A lock nut on a ball screw's journal has to clamp the inner rings of a bearing pair, but a fixed retaining ring is in its way. Bridge the gap.

- Journal: 6 mm, ground. Its M6 x 0.75 thread starts 4.7 mm behind the bearing's face.
- Inner ring of the bearing: 8.7 mm outside.
- Retaining ring, stationary: 9 mm bore, from the bearing's face to 4.5 mm behind it.
- Nut: 10 mm across flats, tightened to 1.2 N m, which gives about 1,000 N.

The piece turns with the screw at up to 600 rpm, in light oil mist. A tilted face would bend the screw and show as a wobble of the table, which must repeat within 2 micrometres. We build 500 a year.

Parallel faces matter most, because the nut's 1,000 N pass through them into the bearing. The ring is turned from stainless 303 bar, and both faces are then ground parallel.

Its length is 5 mm. That carries the nut 0.5 mm past the stationary ring and 0.3 mm past the start of the thread, so the nut clamps before it runs out of thread.

The outside is 8.4 mm: 0.3 mm clear of the 9 mm bore all round, and inside the 8.7 mm of the inner ring. The bore of 6.05 mm slides over the journal with little play. Inside its broken edges each face keeps π/4 x (8² - 6.45²) = 18 mm², so the clamp load gives 57 MPa, far below yield. Edges are broken by 0.2 mm so that no burr lifts a face.

The part in CadQuery (millimetres):

```python
"""Spacer."""

import cadquery as cq

RING_EDGE = 0.2
SPACER_D, SPACER_BORE, SPACER_L = 8.4, 6.05, 5


def ring_profile(bore, outside, length, edge=RING_EDGE):
    a, b = bore / 2, outside / 2
    return [(a + edge, 0), (b - edge, 0), (b, edge), (b, length - edge), (b - edge, length), (a + edge, length), (a, length - edge), (a, edge)]


def turned(profile):
    """A ring or shaft along z, from the (r, z) corners of its half section."""
    return cq.Workplane("XZ").polyline(profile).close().revolve(360, (0, 0, 0), (0, 1, 0))


spacer = turned(ring_profile(SPACER_BORE, SPACER_D, SPACER_L))

result = spacer
```
